The lower, fixed tube of a pedestal fan's telescopic stand. Heights count from its top end.

- Top: a plastic sleeve with a spigot 33.48 mm across and 26 mm long sits in it, held by two 3 mm rivets, 10 and 19 mm down, on one side only.
- Around the top 2 mm turns a hand nut with a 37.5 mm bore. Its thread, 35.5 mm across the crest, starts within the top 1.1 mm.
- Inside slides a thinner pole on guide rings 33.0 mm across. At its lowest its foot hangs 357 mm down.
- Foot: ends level with the underside of a steel flange, 3 mm thick, that is bored to suit. The flange's screws have 9.2 mm washers on a 27 mm radius.
- Load: 12 N m at the foot, where the fan tips over.
- In full view in a living room; 200,000 a year.

The bore follows from what goes inside. At 33.4 mm it is 0.08 mm tight on the spigot and leaves the rings 0.4 mm of play. So slight a press fit can vanish in tube scatter, which is why the two 3.2 mm rivet holes matter.

A 0.8 mm wall makes it a 35 mm tube of mild steel S235. Its section modulus is 718 mm³, so 12 N m gives 17 MPa; strength isn't the limit. The outside clears the nut's bore by 1.25 mm all round, but the start of its thread by only 0.25 mm, which must also take the powder coat. It leaves 4.9 mm between tube and washers for a weld to the flange.

The length is 367 mm, 10 mm more than the inner pole needs.

The tube is sawn, pierced, welded to its flange and powder coated. Nothing is threaded, as the wall is too thin.

The part in CadQuery (millimetres):

```python
"""Outer pole, drawn upward from its foot at Z = 0. POLE_TOP and FLANGE_Z are heights above the floor."""

import cadquery as cq

BAR_H = 32
NUT_HEAD = 1
FLANGE_Z = BAR_H + NUT_HEAD
POLE_D, POLE_WALL, POLE_TOP = 35, 0.8, 400
POLE_BORE = POLE_D - 2 * POLE_WALL
RIVETS = (-10, -19)
RIVET_HOLE = 3.2


def rivet_holes():
    """At the back of pole and sleeve, about the pole's top."""
    return (
        cq.Workplane("XZ")
        .pushPoints([(0, z) for z in RIVETS])
        .circle(RIVET_HOLE / 2)
        .extrude(-POLE_D)
    )


pole = (
    cq.Workplane("XY")
    .circle(POLE_D / 2)
    .circle(POLE_BORE / 2)
    .extrude(POLE_TOP - FLANGE_Z)
    .cut(rivet_holes().translate((0, 0, POLE_TOP - FLANGE_Z)))
)

result = pole
```
